A warehouse robot backs onto its charger, whose sprung plates press on two contacts in its tail, 56 mm apart, at up to 30 A. Each contact sits in an 8.2 mm hole through a plastic block 26 mm thick, centred on a face 30 mm high, and behind the block it must take the M8 lug of a 10 mm² cable, 1.5 mm thick. With dockings several times a day, the surface must stay clean and conducting; the yearly need is 1,600.

Thirty amperes must pass from a flat face to a cable lug with little heat, and one solid piece has no joint on the way. I turn it from copper bar: a round head on an M8 stud. In the thread's core, about 33 mm², the current is only 0.9 A/mm².

The head is 24 across and 4 thick. It leaves 3 mm of the block's face above and below, and 32 mm to the other contact. A 1 mm bevel lets the charger's plate slide on without catching.

The stud is 44 long: 26 for the block, then a 6.8 nut that clamps the head, the 1.5 lug and a second 6.8 nut, which leaves 2.9 over. The cable can so be changed without loosening the contact. Nickel plating keeps the copper from tarnishing.

The part in CadQuery (millimetres):

```python
"""Charging contact. A copper head on an M8 stud, which takes the cable's lug between two nuts."""

import cadquery as cq

CONTACT_D = 24
CONTACT_T = 4
CONTACT_L = 44

# The section (radius, z), turned about z
contact = (
    cq.Workplane("XZ")
    .polyline([
        (0, -CONTACT_L),
        (3.2, -CONTACT_L),
        (4, 0.8 - CONTACT_L),
        (4, 0),
        (CONTACT_D / 2, 0),
        (CONTACT_D / 2, CONTACT_T - 1),
        (CONTACT_D / 2 - 1, CONTACT_T),
        (0, CONTACT_T),
    ])
    .close()
    .revolve(360, (0, 0, 0), (0, 1, 0))
)

result = contact
```
